A drag brake stops a press's crankshaft after each turn. This part wraps the brake drum and carries the lining. Positions count from the drum's axis.

- Drum: 120 mm across, with a track 24 mm wide.
- Lining: a bought woven strip, 22 mm wide and 4 thick, glued in.
- A fixed post stands 82 mm to the left. Its two level flats, 15 mm wide, lie at heights of 0 and -16. A vertical M8 bolt runs through it.
- One end of the part is bolted up against the lower flat. A spring on the same bolt, 22 mm across, presses the other end down with 660 N.
- That end must follow until 3 mm of lining has worn off.
- Trip parts pass 110 mm to the left of the axis.
- Required torque: about 42 N m. 200 a year.

I cut a flat S235 strip 22 mm wide by laser, bend both ears and then roll it to an inside radius of 64 mm, which is the drum plus the lining. The lining covers 308 degrees.

The ears lie level, with inner faces 21.5 mm above and below the axis. The lower one meets the post's flat. The upper one has 27 mm to travel before it touches the post. Each millimetre of even wear draws the band in by 5.4 mm at 64 mm from the axis. The ear turns with it, so at the outer edge of the post's flat, 90 mm out, it sinks 5.4 x 90 / 64 = 7.6 mm. The lower ear adds about 0.7 mm as it draws in, which makes 8.3 mm. With ears at 16 mm, the travel would be 16 mm, and 16 / 8.3 is only 1.9 mm of wear: 1.1 mm short of the required 3 mm.

For 3 mm, 3 x 8.3 is 25 mm, and the band's end itself sinks about 1 mm more as it closes on the drum. That makes 26 mm, and 27 mm leaves about 1 mm for the bends. The band is drawn for a post 5.5 mm lower than in the brief, with its flats at -5.5 and -21.5, and for a bolt 10 mm longer. I ask both of the post's designer.

Thickness follows from the sprung ear. 660 N acts about 22 mm from where the band leaves the drum, which gives some 160 MPa in 5 mm. In 4 mm it would be about 250 MPa, beyond the yield of S235.

The bolt holes are slots, 9 x 14 mm, so the ears can draw in toward the drum as the lining wears. 2 mm of that length lies on the drum's side, because the upper ear tilts on the bolt by about 16 degrees at 3 mm of wear. In a slot of 9 x 12 mm it would jam. The ears end 98 mm from the axis, clear of the trip parts.

CAD program (CadQuery, mm):

```python
"""Brake band."""

import math
import cadquery as cq


def polar(r, angle, about=(0, 0)):
    return about[0] + r * math.cos(math.radians(angle)), about[1] + r * math.sin(math.radians(angle))


DRUM_D = 120
BAND_W = 22
BAND_T = 5
LINING_T = 4
LINING_ARC = 308
POST_X = -82
POST_FLATS = 16
EAR_X = POST_X - 16
EAR_TRAVEL = 27  # lets the upper ear follow 3 mm of wear
EAR_R = 5
BRAKE_HOLE = 9
BRAKE_SLOT = 3
SLOT_TILT = 2  # more slot toward the drum, as the upper ear tilts on the bolt
BAND_R, EAR_Z = DRUM_D / 2 + LINING_T, (POST_FLATS + EAR_TRAVEL) / 2


def band_ear(side, grow):
    """The end of the upper or lower ear, its bend, and where the band leaves the drum; `grow` out from the band's inside."""
    x, z = polar(BAND_R + grow, side * LINING_ARC / 2)
    level = side * (EAR_Z + grow)
    return [(EAR_X, level), (x + (z - level) * z / x, level, EAR_R + BAND_T - grow), (x, z)]


def keyhole(grow):
    upper, lower = band_ear(1, grow), band_ear(-1, grow)
    body = (
        cq.Workplane("XZ")
        .polyline([corner[:2] for corner in upper[::-1] + lower])
        .threePointArc((BAND_R + grow, 0), upper[-1])
        .close()
        .extrude(BAND_W / 2, both=True)
    )
    for x, z, radius in (upper[1], lower[1]):
        body = body.edges(cq.selectors.NearestToPointSelector((x, 0, z))).fillet(radius)
    return body


slot = (
    cq.Workplane("XY")
    .center(POST_X + (SLOT_TILT - BRAKE_SLOT) / 2, 0)
    .slot2D(BRAKE_SLOT + SLOT_TILT + BRAKE_HOLE, BRAKE_HOLE)
    .extrude(BAND_R, both=True)
)
band = keyhole(BAND_T).cut(keyhole(0)).cut(slot)

result = band
```
